First gear of a miniature servo's reduction, fixed to the motor's shaft. Heights are in mm above the motor's face.

- Motor shaft: 0.8 diameter, plain and round, ending at 2.0. A nose 2.2 across stands 0.5 high round it.
- Mating wheel: 33 teeth, module 0.15, 20° pressure angle, shift −0.75, tips 5.12 across, centres 3.075, face from 2.6 to 3.4; it can rise 0.1.
- The motor is fitted from below with the pinion already on, through a 2.4 hole in the case.
- Torque up to 0.66 mN m, reversing; 24,000 rpm unloaded at 4.8 V.
- It must not slip on the shaft, and should run quietly with light grease.
- 200,000 are needed each year.

Centres of 3.075 mm at module 0.15 make 41 teeth in all, so the pinion has eight. Even shifted outward by 0.75 module, which avoids undercut, its root is only 0.98 mm across. Over a 0.8 mm shaft that would leave a wall of 0.09 mm.

So the shaft stops below the teeth. A hub 2.1 mm across and 1.65 high takes it in a blind bore 1.35 deep, with a 0.3 mm floor under the toothed part. The hub passes the 2.4 mm hole and ends 0.3 mm below the wheel, which would otherwise run into it.

The bore is 0.02 mm tight all round, and three flats grip slightly harder against slip. The teeth are 1.3 mm long, so they cover the wheel's whole face even when it rises. Their top end slopes away toward the tips and helps them slide into mesh. Moulded acetal runs quietly and suits the quantity.

The model, in build123d:

```python
"""Motor pinion. Here z = 0 is the hub's lower end, 0.65 above the motor's face; PINION_Z and MOTOR_FACE are heights above the base of the servo's case."""

import math
from collections import namedtuple
from build123d import *

LEAD_IN = 0.1
BORE_LEAD = 0.2
Stage = namedtuple("Stage", "module pinion wheel angle shift pinion_addendum wheel_addendum backlash")
Teeth = namedtuple("Teeth", "module count angle shift addendum depth backlash")
STAGES = [
    Stage(0.15, 8, 33, 20, 0.75, 0.75, 1.3, 0.02),  # motor to gear 1
    Stage(0.2, 9, 33, 22.5, 0.35, 0.95, 1.05, 0.02),  # gear 1 to gear 2
    Stage(0.2, 13, 32, 22.5, 0.2, 1.05, 0.95, 0.02),  # gear 2 to gear 3
    Stage(0.3, 9, 21, 25, 0.2, 1, 1, 0.015),  # gear 3 to gear 4
    Stage(0.3, 9, 21, 25, 0.2, 1, 1, 0.015),  # gear 4 to the output
]
TIP_CLEARANCE = 0.03
ROOT_ROUND, END_RELIEF = 0.4, 0.6  # height of the roots' rounding, and the fall of a pinion's end to its tips, in modules
PINION_Z, PINION_HUB_D, PINION_HUB_H, PINION_W = 11.75, 2.1, 1.65, 1.3
PINION_FIT, PINION_GRIP = 0.02, 0.04  # how tight it is all round, and on three flats in the hub
MOTOR_FACE = 11.1
MOTOR_SHAFT = 0.8
MOTOR_SHAFT_L = 2
UP = (Align.CENTER, Align.CENTER, Align.MIN)


def level(z):
    return Plane.XY.offset(z)


def polar(r, degrees):
    return Vector(r, 0).rotate(Axis.Z, degrees)


def tooth_depth(stage):
    return stage.module * (stage.pinion_addendum + stage.wheel_addendum) + TIP_CLEARANCE


def pinion_teeth(stage):
    return Teeth(stage.module, stage.pinion, stage.angle, stage.shift, stage.pinion_addendum, tooth_depth(stage), stage.backlash)


def tip_radius(teeth):
    return teeth.module * (teeth.count / 2 + teeth.shift + teeth.addendum)


def root_radius(teeth):
    return tip_radius(teeth) - teeth.depth


def gear_outline(teeth):
    """Involute teeth with round roots; one tooth points along +x."""
    module, count, shift = teeth.module, teeth.count, teeth.shift
    alpha, step = math.radians(teeth.angle), 360 / count
    base, root, tip = module * count / 2 * math.cos(alpha), root_radius(teeth), tip_radius(teeth)
    foot = root + module * ROOT_ROUND

    def half_angle(r):
        roll = math.acos(min(base / r, 1))
        at_pitch = (math.pi / 2 + 2 * shift * math.tan(alpha) - teeth.backlash / module / 2) / count
        return math.degrees(at_pitch + math.tan(alpha) - alpha - math.tan(roll) + roll)

    radii = [foot + (tip - foot) * (k / 6) ** 1.5 for k in range(7)]
    with BuildSketch() as outline:
        with BuildLine():
            for k in range(count):
                rising = [polar(r, k * step - half_angle(r)) for r in radii]
                falling = [polar(r, k * step + half_angle(r)) for r in reversed(radii)]
                Spline(rising)
                ThreePointArc(rising[-1], polar(tip, k * step), falling[0])
                Spline(falling)
                ThreePointArc(falling[-1], polar(root, (k + 0.5) * step), polar(foot, (k + 1) * step - half_angle(foot)))
        make_face()
    return outline.sketch


def chamfered_hole(d, depth, lead_in=LEAD_IN):
    """A hole from z = 0 upward with a chamfered mouth, to be subtracted."""
    with BuildPart() as hole:
        with BuildSketch(Plane.XZ):
            Polygon((0, 0), (d / 2 + lead_in, 0), (d / 2, lead_in), (d / 2, depth), (0, depth), align=None)
        revolve(axis=Axis.Z)
    return hole.part


def relieved_pinion(stage, width):
    """A pinion from z = 0 upward. Its end falls away from the core to the tips, so that the teeth slide into mesh."""
    teeth = pinion_teeth(stage)
    core, rim = root_radius(teeth) - TIP_CLEARANCE, tip_radius(teeth) + TIP_CLEARANCE
    with BuildPart() as pinion:
        extrude(gear_outline(teeth), amount=width)
        with BuildSketch(Plane.XZ):
            Polygon((core, width), (rim, width - END_RELIEF * stage.module), (rim, width), align=None)
        revolve(axis=Axis.Z, mode=Mode.SUBTRACT)
    return pinion.part


depth = MOTOR_FACE + MOTOR_SHAFT_L - PINION_Z
with BuildPart() as pinion:
    Cylinder(PINION_HUB_D / 2, PINION_HUB_H, align=UP)
    with Locations((0, 0, PINION_HUB_H)):
        add(relieved_pinion(STAGES[0], PINION_W))
    # The shaft stops on the floor of the bore, under the teeth
    add(chamfered_hole(MOTOR_SHAFT - PINION_FIT, depth, BORE_LEAD), mode=Mode.SUBTRACT)
    # Three flats in the hub grip the shaft
    with BuildSketch(level(2 * BORE_LEAD)), PolarLocations((MOTOR_SHAFT - PINION_GRIP) / 2, 3):
        Rectangle(LEAD_IN, MOTOR_SHAFT / 2, align=(Align.MIN, Align.CENTER))
    extrude(amount=depth - 2 * BORE_LEAD)

result = pinion.part
```
